Design the short rod between a sliding block and the top of a claw lever, in a gripper that works in rock dust.

At the block it turns on a level 2.94 mm pin, in a fork 6.3 mm wide. The fork's cheeks reach 3.5 mm past the pin toward the lever; behind the pin there is 4.8 mm of room. At the lever it turns on a 3 mm shaft through two flanged F683 bearings (3 × 7 × 3 mm, flange 8.1 × 0.8 mm). Two bosses, 7.8 mm apart, face the bearings' inner rings.

As the lever swings, the shaft moves from about 1.2 mm above the pin's level to 0.8 mm below it. The rod pushes with 30 N. The block also thrusts sideways with up to 12 N, 17.5 mm from the shaft, and the bearings must take this. The yearly need is 45, nine for each robot.

The sideways thrust is the real load: 12 N × 17.5 mm = 210 N·mm. One bearing would tip, so I press one in from each side. Their middles are 4.6 mm apart, so the couple loads each with about 46 N, besides half of the push. One of them also takes the 12 N along the shaft.

The bosses then set the thickness. 7.8 mm less two 0.8 mm flanges and 0.1 mm of play on each side gives 6 mm, which leaves 1.6 mm between the two bearings.

I make the eyes 10 mm apart. The flanges are wider than the fork's gap, and at this length they stay 2.4 mm clear of its cheeks. The shaft's rise and fall tilts the rod by 7° at most.

The rod is laser-cut from 6061-T6 and anodised. One jig holds it while the 3 mm eye and the 6.99 mm bearing seat are drilled and reamed. The seat's eye is 10.6 mm across, leaving a 1.8 mm wall for the press fit.

The part in CadQuery (millimetres):

```python
"""The rod, laid on its side: the level pin and shaft run along Z here, the block's pin at the origin and the lever's shaft at x = 10."""

from math import asin, cos, sin
import cadquery as cq

EYE = 6.4
LINK3_L, LINK3_T, LINK3_BIG = 10, 6, 10.6
PIN_D = 3
BEARING_SEAT = 6.99
length = LINK3_L
thickness = LINK3_T
big = LINK3_BIG
bore = BEARING_SEAT

lean = asin((big - EYE) / 2 / length)
flank = [(x - d / 2 * sin(lean), d / 2 * cos(lean)) for x, d in ((0, EYE), (length, big))]
(x0, y0), (x1, y1) = flank
link = (
    cq.Workplane("XY")
    .moveTo(x0, y0)
    .lineTo(x1, y1)
    .threePointArc((length + big / 2, 0), (x1, -y1))
    .lineTo(x0, -y0)
    .threePointArc((-EYE / 2, 0), (x0, y0))
    .close()
    .moveTo(0, 0)
    .circle(PIN_D / 2)
    .moveTo(length, 0)
    .circle(bore / 2)
    .extrude(thickness)
)

result = link
```
